Hoses and a drain plug join a hydraulic oil tank from below, each through a threaded port on the tank's floor. From the floor's underside, a 9.5 mm deck follows at once, with a 66.8 mm hole round each port; the floor is 4.8 mm steel with a 35 mm opening. Every fitting has an M33 × 2 thread 18 mm long and seals with a ring under its 41 mm hexagon, which a spanner must reach below the deck; the oil is under no more than its own head, but hoses tug and shake, and 750 ports are needed a year.

The tank floor is far too thin for an M33 thread, so each port is a socket turned from 50.8 mm bar and welded on underneath. Mild steel S235 matches the tank and welds without fuss.

- **Length:** 25 mm takes the fitting's 18 mm of thread with 7 mm to spare. It also brings the sealing face 15.5 mm below the deck, where a spanner can turn the hexagon.
- **Diameter:** 50.8 mm leaves a wall of nearly 9 mm round the thread. The flat end face, 48.8 mm across inside its chamfer, is wider than the 41 mm hexagon, so the seal lies fully on it.
- **Clearance:** 8 mm stays free all round in the deck's hole.

Both ends have the same 1 mm chamfer, so the socket can't be welded on upside down. Thread and sealing face are masked when the tank is painted.

The part in build123d (millimetres):

```python
"""Tank port."""

from build123d import *

LEAD = 1  # lead-in chamfer
PORT_L = 25
NECK_D = 50.8
NECK_THREAD = 33


def outline(corners):
    """A face through corners (x, y) or (x, y, radius)."""
    with BuildSketch() as shape:
        with BuildLine():
            Polyline(*[c[:2] for c in corners], close=True)
        make_face()
        for x, y, radius in (c for c in corners if len(c) == 3):
            fillet(shape.vertices().sort_by_distance((x, y, 0))[0], radius)
    face = shape.face()
    return face if face.normal_at().Z > 0 else -face


def turned(corners):
    """A round piece about Z from its half section (radius, z)."""
    with BuildPart() as piece:
        with BuildSketch(Plane.XZ):
            add(outline(corners))
        revolve(axis=Axis.Z)
    return piece.part


length = PORT_L

r, bore = NECK_D / 2, NECK_THREAD / 2

result = turned([(bore, 0), (r - LEAD, 0), (r, LEAD), (r, length - LEAD), (r - LEAD, length), (bore, length)])
```
